Inside a glove on a display stand, the end of a posable finger must look and feel filled. Taking the mouth of the fingertip's outer shell as x = 0, the knit inside it is 16.7 mm in diameter and closes in a rounded end just past x = 13.9, while the finger's last bend lies at x = -9.5. A 1.5 mm aluminium wire arrives on the axis, reaches 4 mm into the piece and is bonded there; the only load is the stretch of the knit and the shell's light clasp, and three fingers a glove make 600 pieces a year.

The knit gives the outside: a cylinder 16.82 mm across, 0.06 mm a side over the sleeve so that no wrinkles show, followed by a rounded end 9.5 mm long. The overall length is 13.9 mm, which stops just short of the knit's end, so the fingertip isn't pushed out of its shell.

I start the piece level with the shell's mouth. That backs the shell over nearly its whole length and leaves 9.5 mm of bare wire up to the bend.

The wire's hole is blind, 2 mm wide and 5 mm deep. It leaves 1 mm beyond the wire's end and 0.25 mm round it for adhesive, and nothing can poke through the tip.

Printing in dyed PA12, tip up, gives the domed shape without a tool.

CAD program (CadQuery, mm):

```python
"""Tip phalanx, along x. The mouth of the fingertip's shell, x = 0 in the brief, lies at x = -4 here."""

import cadquery as cq

END_LINK_LENGTH = 24
END_LINK_SCREW = 13.5
TIP_BORE = 17.4
TIP_START = 9.5
TIP_DOME = 10
CLASP = 0.15
FABRIC_T = 0.5
WIRE_HOLE = 2
GRIP = 0.06


def thimble(radius, start, end, dome):
    """A round-ended finger along x."""
    return (
        cq.Workplane("XY")
        .moveTo(end, 0)
        .ellipseArc(dome, radius, 0, 90, sense=1)
        .lineTo(start, radius)
        .lineTo(start, 0)
        .close()
        .revolve(360, (0, 0, 0), (1, 0, 0))
    )


start = TIP_START - END_LINK_SCREW
blank = thimble(
    TIP_BORE / 2 + CLASP - FABRIC_T + GRIP,
    start,
    END_LINK_LENGTH - END_LINK_SCREW - FABRIC_T - 0.1,
    TIP_DOME - FABRIC_T,
)
wire_hole = cq.Workplane("YZ", origin=(start, 0, 0)).circle(WIRE_HOLE / 2).extrude(TIP_DOME / 2)

result = blank.cut(wire_hole)
```
